A field robot's wheel hangs on the end of this shaft, outside its gearbox. Positions run outward from the shaft's inner end.

- Ball bearing, bore 15 mm: 0 to 9. Ball bearing, bore 20 mm, inner ring 27 mm across: 28 to 40. Both are pressed on.
- Gear between them, bore 20 mm, pressed on from 10 to 26, with a 6 x 6 x 14 key centred at 18.
- Seal sleeve, bore 20 mm: 40 to 53. Wheel hub, bore 17 mm: 53 to 87, with a 5 x 5 x 25 key centred at 69. Both slide on.
- A 5 mm washer and an M12 lock nut, 14.4 mm high, clamp hub, sleeve and bearing at 60 N m.
- The tyre's centre is at 77 mm. It takes 360 N upward and 216 N sideways at 135 mm radius. Peak torque is 25.7 N m.
- End within 119 mm, inside the tyre's flank.
- 40 a year.

Everything goes on from one end or the other, so the shaft steps down both ways from a 26 mm collar. The collar stops the gear on one side and the outer bearing on the other.

Outside that bearing, at the step to 17 mm, the bending is 360 x 0.025 + 216 x 0.135 = 38 N m, or 80 MPa. Where the hub's keyway starts it rises to about 92 MPa. The nut loads the shaft more: 60 N m on M12 pulls about 25 kN, which is 360 MPa in the 9.4 mm thread relief. That calls for 42CrMo4, turned from tempered bar so that no heat treatment follows.

The hub's key takes 25.7/0.0085 = 3,000 N, a pressure of about 75 MPa in the hub.

The sleeve's seat is slightly smaller than the bearing's, so the bearing passes over it freely. The 17 mm seat begins 1 mm before the hub, so the nut clamps the sleeve and not the shaft's step. The seats are ground. The shaft is 110 mm long.

CAD program (build123d, mm):

```python
"""Output shaft. z runs outward along its axis from the inner end at z = 3, so each z here is 3 more than the brief's position."""

from build123d import *

LEAD = 0.5  # lead-in chamfers
BEARING_FIT = 0.01
BEARINGS = {"6000": (10, 15.1, 26, 8), "6001": (12, 17.1, 28, 8), "6002": (15, 20.4, 32, 9), "6004": (20, 27, 42, 12)}  # bore, inner ring, outside, width; all sealed
BEARING_Z = {"6000": -82, "6001": -4, "6002": 3, "6004": 31}
GEAR_HUB_Z = (13, 29)
GEAR_BORE = 20
COLLAR_D, HUB_BORE, HUB_Z, SHAFT_THREAD, THREAD_Z, THREAD_RELIEF = 26, 17, (56, 90), 12, (89, 113), (9.4, 3)
GEAR_KEY = dict(w=6, long=14, z=21, floor=6.5, top=12.8)  # DIN 6885 A 6 x 6 x 14
HUB_KEY = dict(w=5, long=25, z=72, floor=5.5, top=10.8)  # DIN 6885 A 5 x 5 x 25


def turned(outline):
    """A solid of revolution about z from its (radius, z) outline."""
    with BuildPart() as part:
        with BuildSketch(Plane.XZ):
            Polygon(*outline, align=None)
        revolve(axis=Axis.Z)
    return part.part


def seat(bearing):
    """The radii of a bearing's two seats, and its two faces. The inner rings turn under the load and are pressed on k5; the outer rings slide in H7."""
    bore, _, outside, wide = BEARINGS[bearing]
    return (bore + BEARING_FIT) / 2, (outside + BEARING_FIT) / 2, BEARING_Z[bearing], BEARING_Z[bearing] + wide


GEAR_SEAT_R, HUB_SEAT_R = GEAR_BORE / 2 + 0.01, HUB_BORE / 2 - 0.015  # the gear is pressed on, the hub slides on
SHAFT_INNER = [(seat("6002")[0] - LEAD, seat("6002")[2]), (seat("6002")[0], seat("6002")[2] + LEAD), (seat("6002")[0], seat("6002")[3]), (GEAR_SEAT_R - LEAD, seat("6002")[3]),
               (GEAR_SEAT_R, seat("6002")[3] + LEAD), (GEAR_SEAT_R, GEAR_HUB_Z[1]), (COLLAR_D / 2, GEAR_HUB_Z[1])]
SLEEVE_BORE, SLEEVE_Z = BEARINGS["6004"][0], (seat("6004")[3], HUB_Z[0])
SLEEVE_SEAT_R, SHAFT_STEP_Z = SLEEVE_BORE / 2 - 0.015, HUB_Z[0] - 1  # the bearing passes over this seat, and the hub stays clear of its end
SHAFT_OUTER = [(COLLAR_D / 2, seat("6004")[2]), (seat("6004")[0], seat("6004")[2]), (seat("6004")[0], SLEEVE_Z[0] - LEAD), (SLEEVE_SEAT_R, SLEEVE_Z[0] - LEAD),
               (SLEEVE_SEAT_R, SHAFT_STEP_Z - LEAD), (SLEEVE_SEAT_R - LEAD, SHAFT_STEP_Z), (HUB_SEAT_R, SHAFT_STEP_Z),
               (HUB_SEAT_R, THREAD_Z[0] - LEAD), (HUB_SEAT_R - LEAD, THREAD_Z[0]), (THREAD_RELIEF[0] / 2, THREAD_Z[0]), (THREAD_RELIEF[0] / 2, THREAD_Z[0] + THREAD_RELIEF[1]),
               (SHAFT_THREAD / 2, THREAD_Z[0] + THREAD_RELIEF[1]), (SHAFT_THREAD / 2, THREAD_Z[1] - 1.2), (SHAFT_THREAD / 2 - 1.2, THREAD_Z[1])]

with BuildPart() as shaft:
    add(turned([(0, seat("6002")[2])] + SHAFT_INNER + SHAFT_OUTER + [(0, THREAD_Z[1])]))
    for key in (GEAR_KEY, HUB_KEY):
        with BuildSketch(Plane.YZ.offset(key["floor"])):
            with Locations((0, key["z"])):
                SlotOverall(key["long"], key["w"], rotation=90)
        extrude(amount=key["w"], mode=Mode.SUBTRACT)

result = shaft.part
```
